- Backs the rubber bumper round one end of a warehouse robot and holds its screws.
- Datum: robot centre, on top of the steel floor plate; y toward the end, z up.
- It stands on the plate's rim: corners R205 about (±134, 229), joined by a bow of R2,293 that reaches y = 438.
- A 3 mm plastic cover lies just outside that outline.
- Four M4 bumper screws point square to the outline at z = 11, near (±334, 275) and (±78, 437). Each clamps a 6 mm diameter steel sleeve against this part.
- The robot can push an obstacle with up to 0.8 kN.
- Quantity: 2,000 a year.

What is needed is a narrow steel wall that follows the plate's rim and gives four screws something to bite. Flat bar, 20 × 4 mm, does this with almost no waste. It bends the easy way, across its 4 mm, to the corner radius and the slight bow of the end.

Mild steel bends and welds readily. The bar is welded to the floor plate along its foot, so the plate backs it against a push and it needs no depth of its own.

The 4 mm thickness gives an M4 screw 4/0.7 = 5.7 turns of thread, so no nuts are needed in a place that the cover hides. The holes are tapped after welding, to keep them true to the finished outline. The bar runs on about 9° of arc past the outer screws.

CAD program (build123d, mm):

```python
"""Bumper rail. Here z counts from the ground, 30 below the top of the floor plate."""

import math
from build123d import *

def sin(angle):
    return math.sin(math.radians(angle))


def cos(angle):
    return math.cos(math.radians(angle))


def polar(radius, angle):
    return radius * cos(angle), radius * sin(angle)


SIDES = (1, -1)  # right, left; also front, rear
UP = (Align.CENTER, Align.CENTER, Align.MIN)
CORNER_X, CORNER_Y, CORNER_R, END_R = 134, 229, 212, 2300
END_ANGLE = math.degrees(math.asin(CORNER_X / (END_R - CORNER_R)))
NOSE_Y = CORNER_Y + END_R - (END_R - CORNER_R) * cos(END_ANGLE)
HEM_Z = 50
SKIN = 3
FASCIA_INSET = 3.8
LAMP_ANGLE = 53
BUMPER_SCREW_Z, BUMPER_SCREW_ANGLE, BUMPER_SCREW_X = 41, 13, 78
PLATE = 6
BASE_Z = 24
FLOOR_Z = BASE_Z + PLATE
RAIL_INSET, RAIL_THICK, RAIL_START = FASCIA_INSET + SKIN + 0.2, 4, 4


def disc(d, z0, z1, mode=Mode.ADD):
    with Locations((0, 0, z0)):
        Cylinder(d / 2, z1 - z0, align=UP, mode=mode)


def plan(inset, back=0):
    """The plan outline, so far inside the one whose corners are R212; `back` draws the corners' centres inward, and is 0 here."""
    centre_x, centre_y = CORNER_X - back * cos(LAMP_ANGLE), CORNER_Y - back * sin(LAMP_ANGLE)
    last, edges = math.degrees(math.acos(centre_x / (END_R - CORNER_R))), []
    nose = centre_y + END_R - (END_R - CORNER_R) * sin(last)

    def corner(angle, sx, sy):
        x, y = polar(CORNER_R - inset, angle)
        return sx * (centre_x + x), sy * (centre_y + y)

    for s in SIDES:
        edges += [Edge.make_line(corner(0, s, -s), corner(0, s, s)),
                  Edge.make_three_point_arc(corner(0, s, s), corner(45, s, s), corner(last, s, s)),
                  Edge.make_three_point_arc(corner(last, s, s), (0, s * (nose - inset)), corner(last, -s, s)),
                  Edge.make_three_point_arc(corner(last, -s, s), corner(45, -s, s), corner(0, -s, s))]
    return Wire(edges)


def corner_plane(angle, reach, z, side=1):
    """Square to a front corner, so far out from its centre: x runs toward the flank on the right corner, y down."""
    x, y = polar(reach, angle)
    return Plane((side * (CORNER_X + x), CORNER_Y + y, z), x_dir=(sin(angle), -side * cos(angle), 0), z_dir=(side * cos(angle), sin(angle), 0))


def end_plane(y, z, x=0):
    return Plane((x, y, z), x_dir=(1, 0, 0), z_dir=(0, 1, 0))


def bumper_screws(inset):
    """Places on the front end, so far inside the outline with R212 corners, that look outward."""
    swing = math.degrees(math.asin(BUMPER_SCREW_X / END_R))
    places = [corner_plane(BUMPER_SCREW_ANGLE, CORNER_R - inset, BUMPER_SCREW_Z, side).location for side in SIDES]
    return places + [Pos(0, NOSE_Y - END_R) * Rot(0, 0, side * swing) * end_plane(END_R - inset, BUMPER_SCREW_Z).location for side in SIDES]


with BuildPart() as rail:
    with BuildSketch(Plane.XY.offset(FLOOR_Z)):
        add(Face(plan(RAIL_INSET)))
        add(Face(plan(RAIL_INSET + RAIL_THICK)), mode=Mode.SUBTRACT)
        x, y = polar(2 * CORNER_R, RAIL_START)
        Polygon((CORNER_X, CORNER_Y), (CORNER_X + x, CORNER_Y + y), (0, 3 * NOSE_Y), (-CORNER_X - x, CORNER_Y + y), (-CORNER_X, CORNER_Y), align=None, mode=Mode.INTERSECT)
    extrude(amount=HEM_Z - FLOOR_Z)
    with Locations(*bumper_screws(RAIL_INSET)):
        disc(4, -RAIL_THICK - 1, 1, Mode.SUBTRACT)

result = rail.part
```
